To suit different workpieces, the contact point under a clamp arm has to be set by hand and locked. Measured down from the arm's underside, the contact face must reach from 14 to 33 mm. The arm is tapped M8 right through, 15.8 mm thick there, and a thin M8 nut, 4 mm high, jams against it from below. A soft pad, 10 mm across and 3 mm thick, forms the contact. It is held by a stem 3 mm long and 6.1 mm across, whose last 1.5 mm is a barb of 6.45 mm. The force is 603 N along the thread, with coolant about. One goes on each of 3,000 clamps a year.

The load is light for an M8 thread, so ease of cutting decides: 11SMnPb30 hexagon bar, turned, threaded and nickel plated against coolant. The bar's 13 mm across flats serves the spanner.

The head is 4.5 mm high: 3 mm for the stem's hole and 1.5 mm of floor. The hole is 6 mm, a press fit on the stem, with an undercut of 6.5 mm at its floor, 1.6 mm wide, where the barb catches.

The shank is 35 mm long. At the lowest setting 26 mm stands below the arm, which with head and pad makes 33.5 mm, and 9 mm stays in the arm. At the highest, 6 mm remains for the nut and the 2 mm of thread run-out, and the contact face is at 13.5 mm. A radius of 0.8 mm joins shank and head, and a centre hole in the end takes the tailstock.

The part in OpenSCAD (millimetres):

```openscad
// Clamping bolt. Its origin is where the shank leaves the head, not the arm's underside; the shank points up, along +Z.

$fn = 96;

FINE_EDGE = 0.3;
M8 = 8;
CENTRE_D = 2.5;  // 60 degree centre hole for the tailstock
CENTRE_DEPTH = CENTRE_D / 2 / tan(30);
HEX_AF = 13;
HEAD_H = 4.5;
BOLT_L = 35;
BOLT_POINT = 0.9;
BOLT_NECK_R = 0.8;
HEX_FACE_D = HEX_AF - 0.2;  // the corners are turned off outside this circle
HEX_BEVEL = 30;
STEM_HOLE_D = 6;
STEM_HOLE_DEPTH = 3;
UNDERCUT_D = 6.5;  // at the floor of that hole
UNDERCUT_W = 1.6;
eps = 0.01;

// A spanner hexagon on z = 0, with bevelled corners.
module hexagon(height, run = 2) {
    flat = HEX_FACE_D / 2;
    drop = run * tan(HEX_BEVEL);
    intersection() {
        linear_extrude(height)
            circle(r = HEX_AF / 2 / cos(30), $fn = 6);
        rotate_extrude()
            polygon([
                [0, 0], [flat, 0], [flat + run, drop],
                [flat + run, height - drop], [flat, height], [0, height]
            ]);
    }
}

// The shank, with its neck fillet and chamfered point, rooted in the head.
module shank() {
    r = M8 / 2;
    neck = r + BOLT_NECK_R;
    root = 1;
    rotate_extrude()
        polygon(concat(
            [[0, -root], [neck, -root]],
            [for (i = [0:24]) let (a = 270 - i * 90 / 24)
                [neck + BOLT_NECK_R * cos(a), BOLT_NECK_R + BOLT_NECK_R * sin(a)]],
            [[r, BOLT_L - BOLT_POINT], [r - BOLT_POINT, BOLT_L], [0, BOLT_L]]
        ));
}

// Seat of the pad's stem
module stem_seat() {
    r = STEM_HOLE_D / 2;
    floor_z = STEM_HOLE_DEPTH - HEAD_H;
    rotate_extrude()
        polygon([
            [0, -HEAD_H - eps],
            [r + FINE_EDGE + eps, -HEAD_H - eps],
            [r, -HEAD_H + FINE_EDGE],
            [r, floor_z - UNDERCUT_W],
            [UNDERCUT_D / 2, floor_z - UNDERCUT_W],
            [UNDERCUT_D / 2, floor_z],
            [0, floor_z]
        ]);
}

difference() {
    union() {
        translate([0, 0, -HEAD_H])
            hexagon(HEAD_H);
        shank();
    }
    translate([0, 0, BOLT_L - CENTRE_DEPTH])
        cylinder(h = CENTRE_DEPTH + eps, r1 = 0, r2 = (CENTRE_DEPTH + eps) * tan(30));
    stem_seat();
}
```
